- Keeps a connector's contacts from being pushed back when the cable is plugged in.
- Datum: the rear face of the plastic insert that holds them, and its axis; angles from the top.
- Power: four contacts at radius 6.45, at 105.5, 155, 205 and 254.5 degrees. Their bodies, 2.3 across, end 6.2 inside the insert, where their close chambers widen to 3.5 mm; 1.5 mm wires leave to the rear. 325 V link.
- Earth (centre) and four auxiliary contacts (radius 7.3, at ±43 and ±65): bodies of 2.3 and 1.7 mm end 0.2 inside; tails of 1.8 and 1.2 mm pass through.
- Data element: 5.2 above the axis; its body of 5.8 ends 0.2 inside, and its neck of 2.6 passes through.
- Behind: a metal shoulder 1.7 away, 21 mm outside and 18.8 inside.
- An earthed spring, soldered to the earth tail, lies flat on this part's rear face: an eye of 4 mm, and a strip from 0.25 below the axis to 1.55 above it that runs 8.7 to each side.
- The insert has a moulding gate at the bottom of its rim.
- 20,000 a year.

Plugging loads this thin disc through every contact, so I want a stiff plastic: PA6 with 30% glass, flame-rated, from a two-plate mould.

The disc is 20.2 across and 1.5 thick. Four tubes of 3.3 reach 6 mm into the power chambers and stop 0.2 short of the contacts' bodies, which leaves them a little float to find the plug. The tubes also insulate: rearward from a power contact, a path along a surface first runs at least 6 mm, outside the tube or inside it. Their 1.7 mm bores pass the wires, with 0.7 to 0.8 of wall. The earthed spring on the disc's back passes 0.6 from two of these bores, so the way to it through the bore is 7.5 + 0.6 = 8.1 mm.

The other tails go through holes with a countersink on the insert's side, so all of them find their way at once. The countersinks are 0.2 wider than the earth and auxiliary bodies, which settle 0.17 into the cone when pushed: these contacts can go back 0.37 in all, and the holes, 0.4 narrower than the bodies, stop them there. The shoulder is 1.7 away and the disc only 1.5, so a tapered rib 0.2 high fills the rest and yields when tolerances stack up. A round notch at the bottom clears the insert's gate.

CAD program (build123d, mm):

```python
"""Contact retainer. The insert's second half, which traps the contacts' bodies. The metal shoulder behind it bears on a rib that yields to the stack's tolerance.

Z = 0 is the insert's rear face; Z runs to the rear and X points up. The places in CONTACTS and INSERT_END count from the connector's mouth, 24.5 in front of that face."""

import math
from build123d import *

DRAFT = 1
LEAD_IN = 0.3
POWER_WIRE = 1.5
BARREL_OUT = 16
SHANK_L = 7
BARREL_L = BARREL_OUT + SHANK_L
INSERT_COLLAR_D = 20.8
INSERT_COLLAR_T = 1.5
INSERT_DRAFT = 0.6
POWER_AT = 6.45
POWER_ANGLES = (105.5, 155, 205, 254.5)  # from the top
AUX_AT, AUX_ANGLES = 7.3, (-65, -43, 43, 65)
SIGNAL_CENTRE, SIGNAL_AT, SIGNALS = 5.2, 1.7, 6
CONTACTS = {  # pin, its tip behind the mouth (earth meets first), and the end of its body
    "Earth": (1.6, 0.1, 24.3), "Power": (1.6, 2, 18.3), "Auxiliary": (1, 0.2, 24.3), "Signal": (0.6, 1.5, 17),
}
TAILED = ("Earth", "Auxiliary")  # these reach through the retainer
CONTACT_HOLE = 0.3
CONTACT_FLOAT = 0.2
GATE_ROOM_D = 5
CHAMBER_PLAY = 0.2
TUBE_D = 3.3
DATA_NECK_D = 2.6
DATA_PLAY = 0.1
CRUSH_AT, CRUSH_W, CRUSH_H = 9.7, 0.6, 0.2
INSERT_END = BARREL_L + INSERT_COLLAR_T


def polar(radius, angle):
    return radius * math.cos(math.radians(angle)), radius * math.sin(math.radians(angle))


def sector(inner, outer, start, end, plane=Plane.XY):
    middle = (start + end) / 2
    with BuildSketch(plane) as sketch:
        with BuildLine():
            ThreePointArc(polar(outer, start), polar(outer, middle), polar(outer, end))
            Line(polar(outer, end), polar(inner, end))
            ThreePointArc(polar(inner, end), polar(inner, middle), polar(inner, start))
            Line(polar(inner, start), polar(outer, start))
        make_face()
    return sketch.sketch


CONTACT_PLACES = {
    "Earth": [(0, 0)],
    "Power": [polar(POWER_AT, angle) for angle in POWER_ANGLES],
    "Auxiliary": [polar(AUX_AT, angle) for angle in AUX_ANGLES],
    "Signal": [(SIGNAL_CENTRE + x, y) for x, y in (polar(SIGNAL_AT, 30 + k * 360 / SIGNALS) for k in range(SIGNALS))],
}

with BuildPart() as retainer:
    with BuildSketch():
        Circle(INSERT_COLLAR_D / 2 - 0.3)
        with Locations((-INSERT_COLLAR_D / 2, 0)):  # room for the insert's gate
            Circle(GATE_ROOM_D / 2, mode=Mode.SUBTRACT)
    extrude(amount=INSERT_COLLAR_T, taper=DRAFT)
    rib = sector(CRUSH_AT - CRUSH_W / 2, CRUSH_AT + CRUSH_W / 2, -160, 160, Plane.XY.offset(INSERT_COLLAR_T))
    extrude(rib, amount=CRUSH_H, taper=30)
    with BuildSketch():
        with Locations(*CONTACT_PLACES["Power"]):
            Circle(TUBE_D / 2)
    extrude(amount=INSERT_END - CONTACTS["Power"][2] - CONTACT_FLOAT, dir=(0, 0, -1), taper=INSERT_DRAFT)
    with Locations(*CONTACT_PLACES["Power"]):
        Hole((POWER_WIRE + CHAMBER_PLAY) / 2)
    tails = [(at, CONTACTS[kind][0] + CONTACT_HOLE) for kind in TAILED for at in CONTACT_PLACES[kind]]
    for at, size in [*tails, ((SIGNAL_CENTRE, 0), DATA_NECK_D + DATA_PLAY)]:
        with Locations(Plane((*at, 0), z_dir=(0, 0, -1))):
            CounterSinkHole(size / 2, size / 2 + LEAD_IN, INSERT_COLLAR_T, counter_sink_angle=60)

result = retainer.part
```
